- Joins the welding torch's bracket to the last spindle of a robot.
- Datum: the tool face, on the spindle's axis.
- Tool side: six M4 threads, 10 mm deep, on an 85 mm circle; a 45 H7 bore; two 4 mm dowel holes on the same circle.
- Spindle side: a head of 70 mm, whose end lies 15 mm behind the datum. It has six M4 threads on a 57 mm circle, the first at 30°, and a 6 mm dowel at 0°, 28.5 mm off the axis, standing 8 mm proud.
- A fixed cap lies 22 mm behind the datum; the flange must turn clear of it. With the axis at zero, a 4 mm wide groove in the cap's face lies 90° clockwise from the dowel, seen from the tool; the flange's rim needs a slot there for the same gauge.
- A 36 mm cable passes through the middle.
- Load 60 N; torque about the axis up to 48 N m.
- Tools are changed often; spatter lands on it.
- 300 a year.

Threads that are used again and again, close to the arc, call for steel. I turn it from C45 bar, mill, drill, tap and ream it from the tool face, and blacken it.

It is 96 mm across and 20 mm thick, which leaves 2 mm to the cap. A recess of 74 mm, 10 mm deep, sinks the spindle's screw heads and the dowel's end below the tool face. The ring left round it puts 3.5 mm of metal on both sides of the tool's threads.

The web is 5 mm thick and carries the 45 mm bore, so a tool's spigot must reach more than 10 mm in. Behind it a 70.04 mm pilot centres on the spindle's head. The dowel stands in a radial slot, so it sets the angle without fighting the pilot.

The zero slot is milled 8 mm deep from the tool face and stops 12 mm short of the flange's back, so a straight pin or blade can't enter it and the cap's groove at once. The gauge must be a 4 mm blade with a step: its nose enters the slot, and its tail runs back outside the rim into the groove.

Six M4 at 4 kN hold 6 × 4,000 × 0.15 × 0.0285 = 103 N m by friction, twice the peak.

CAD program (CadQuery, mm):

```python
"""Tool flange. The origin lies on the spindle's axis, 110 mm behind the tool face; the tool is toward -Z."""

import cadquery as cq

FLANGE_OUT = 110  # from the origin to the tool face
LEAD = 0.5  # lead-in chamfer, and the break on open milled edges
SLIP = 0.04
M4, M4_CORE, M4_CLEARANCE = 4, 3.3, 4.5
DOWEL_D = 6
DOWEL_SLOT = (8, DOWEL_D + SLIP)  # for a dowel beside a pilot: length and width
GAUGE = 4  # the blade or pin that drops into an axis' zero marks when they are in line
SPINDLE_HEAD = 70
SPINDLE_FACE = -95
FLANGE_D, FLANGE_THICK, FLANGE_RECESS, FLANGE_BORE, FLANGE_PCD = 96, 20, (74, 10), 45, 85  # tool face: bore 45 H7, six M4

FLANGE_WEB = FLANGE_RECESS[1] - FLANGE_OUT
FLANGE_GRIP = SPINDLE_FACE - FLANGE_WEB
BOLT_PCD = 57

r, bore, recess, pilot = FLANGE_D / 2, FLANGE_BORE / 2, FLANGE_RECESS[0] / 2, SPINDLE_HEAD / 2 + 0.02
face, back = -FLANGE_OUT, FLANGE_THICK - FLANGE_OUT

flange = (
    cq.Workplane("XZ")
    .polyline([
        (bore, FLANGE_WEB + LEAD), (bore + LEAD, FLANGE_WEB),
        (recess, FLANGE_WEB),
        (recess, face + LEAD), (recess + LEAD, face),
        (r - 1, face), (r, face + 1),
        (r, back - LEAD), (r - LEAD, back),
        (pilot + LEAD, back), (pilot, back - LEAD),
        (pilot, SPINDLE_FACE),
        (bore + LEAD, SPINDLE_FACE), (bore, SPINDLE_FACE - LEAD),
    ])
    .close()
    .revolve(360, (0, 0, 0), (0, 1, 0))
)

# tool face: six tapped holes, two reamed holes and the zero mark
flange = (
    flange.copyWorkplane(cq.Workplane("XY", origin=(0, 0, face)))
    .polarArray(FLANGE_PCD / 2, 0, 360, 6).circle(M4 / 2).cutBlind(10)
    .polarArray(FLANGE_PCD / 2, 0, 360, 6).circle(M4_CORE / 2).cutBlind(12)
    .polarArray(FLANGE_PCD / 2, -30, 360, 2).circle(4 / 2).cutBlind(8)
    .polarArray(FLANGE_PCD / 2, -30, 360, 2).circle(3.8 / 2).cutBlind(10)
    .pushPoints([(0, r + 1)]).slot2D(4 + GAUGE, GAUGE, 90).cutBlind(2 * GAUGE)
)

# web: screws to the spindle, and the slot for its dowel
flange = (
    flange.copyWorkplane(cq.Workplane("XY", origin=(0, 0, FLANGE_WEB)))
    .polarArray(BOLT_PCD / 2, 30, 360, 6).circle(M4_CLEARANCE / 2).cutBlind(FLANGE_GRIP)
    .pushPoints([(BOLT_PCD / 2, 0)]).slot2D(*DOWEL_SLOT).cutBlind(FLANGE_GRIP + LEAD)
)

result = flange
```
